At the head of a treadmill's mast, two steel tubes end and the console is bolted on. Design the piece that closes the mast and takes those bolts.

Datum is the middle of the joint. The tubes are flat ovals whose cut ends each cover 25.4 mm across by 87 mm fore and aft, centred 90 mm either side; your piece is welded to them. The console offers four M8 threads, 50 mm either side and 25 mm fore and aft. A cable bush 22 mm in diameter passes through the middle. The console's shell leaves an opening of 226 x 112 mm around the joint.

The console weighs about 15 kg and a runner may pull its hand bar with 300 N. Together they tip the joint fore and aft with about 95 N·m. Build rate: 2,000 a year.

A flat plate does the whole job, laser-cut from mild steel and welded round both tube ends.

Its thickness follows from the tipping moment. The bolt rows are 50 mm apart, so 95 N·m puts 1,900 N on a pair, or 950 N on each bolt. Each bolt sits 27.3 mm from the nearest tube wall, which gives 26 N·m. Over a 50 mm strip, 4.76 mm plate sees about 140 MPa. The next gauge down, 3.04 mm, would see about 340 MPa and yield.

The outline is 222 x 108 mm with 12 mm corners. It leaves a ledge of 8 to 10 mm round the tubes for the weld and still passes the shell's opening. The bolt holes are 9 mm, to take up welding scatter, and the cable hole is 22.5 mm.

The part in CadQuery (millimetres):

```python
"""Top plate."""

import cadquery as cq

PLATE = 4.76
HARNESS_HOLE = 22
TOP_PLATE = (222, 108)
CONSOLE_BOLTS = (100, 50)


result = (
    cq.Workplane("XY")
    .box(*TOP_PLATE, PLATE, centered=(True, True, False))
    .edges("|Z")
    .fillet(12)
    .faces(">Z")
    .workplane(origin=(0, 0, PLATE))
    .hole(HARNESS_HOLE + 0.5)
    .faces(">Z")
    .workplane(origin=(0, 0, PLATE))
    .rarray(*CONSOLE_BOLTS, 2, 2)
    .hole(9)
)
```
